Please design the stem that links diaphragm and spring in an aspirator's vacuum regulator. It moves 1.5 mm down to shut the valve.

Heights are from the valve body's top face, with the valve open. The diaphragm's rubber pad, 13 mm across, reaches from 0 to 4.5 mm below. It must hold the stem's lower end, with at least 1 mm of rubber above that end and 1.5 mm below. A plastic guide surrounds the stem up to 13.5 mm, its bore 4.2 mm at the narrowest. The spring plate, bored 4.3 mm, has its top at 21.5 mm. A bought M4 lock nut, 5 mm high, sits on it. The cap's ceiling is at 30.5 mm.

At the works the nut is screwed down by up to 2.5 mm to set the spring, and the stem must then be held from above. The spring pulls with 17 N at most. The space is dry, at room temperature. 3,000 a year.

Strength is no issue here: 17 N on the M4 thread's 8.8 mm² is 2 MPa. The sizes follow from guide, nut and rubber.

The stem is turned from stainless 303 bar, which cuts freely, and is threaded and parted off in one chucking. The shank is 4 mm, with 0.1 mm clearance all round at the guide's narrowest point. The lower end is a head 8 mm across and 1.5 mm thick, for the rubber to be moulded round. It presses on the pad with 17 N/38 mm² = 0.45 MPa.

The head's upper face lies 1.2 mm below the datum, and from there the shank is 30.5 mm long. It ends 2.8 mm above the nut and 1.2 mm under the cap's ceiling.

Only the last 12 mm are threaded. That covers the whole setting range, and even with the valve shut the thread stays 2.3 mm above the guide and cannot rub in it. A milled slot in the end, 1 mm wide and 1.2 mm deep, takes a screwdriver while the nut turns.

The model, in build123d:

```python
"""Valve stem. z = 0 is the head's upper face, 1.2 mm below the valve body's top face with the valve open."""

from build123d import *

CUT, UP = Mode.SUBTRACT, (Align.CENTER, Align.CENTER, Align.MIN)
STEM_D = 4
STEM_L = 30.5
STEM_HEAD = (8, 1.5)
STEM_SLOT = (1, 1.2)


def turned(*points, mode=Mode.ADD):
    """Revolves the outline (radius, height) about Z; a third number rounds that corner."""
    with BuildSketch(Plane.XZ) as outline:
        Polygon(*[p[:2] for p in points], align=None)
        for p in points:
            if len(p) > 2:
                fillet(outline.vertices().sort_by_distance((p[0], p[1], 0))[0], p[2])
    return revolve(outline.sketch, Axis.Z, mode=mode)


with BuildPart() as stem:                               # M4 at its top, and a slot to hold it by while the nut is set
    head, r = STEM_HEAD[0] / 2, STEM_D / 2
    turned((0, -STEM_HEAD[1]), (head, -STEM_HEAD[1]), (head, 0), (r, 0), (r, STEM_L - 0.5), (r - 0.5, STEM_L), (0, STEM_L))
    with Locations((0, 0, STEM_L - STEM_SLOT[1])):
        Box(2 * STEM_D, *STEM_SLOT, align=UP, mode=CUT)

result = stem.part
```
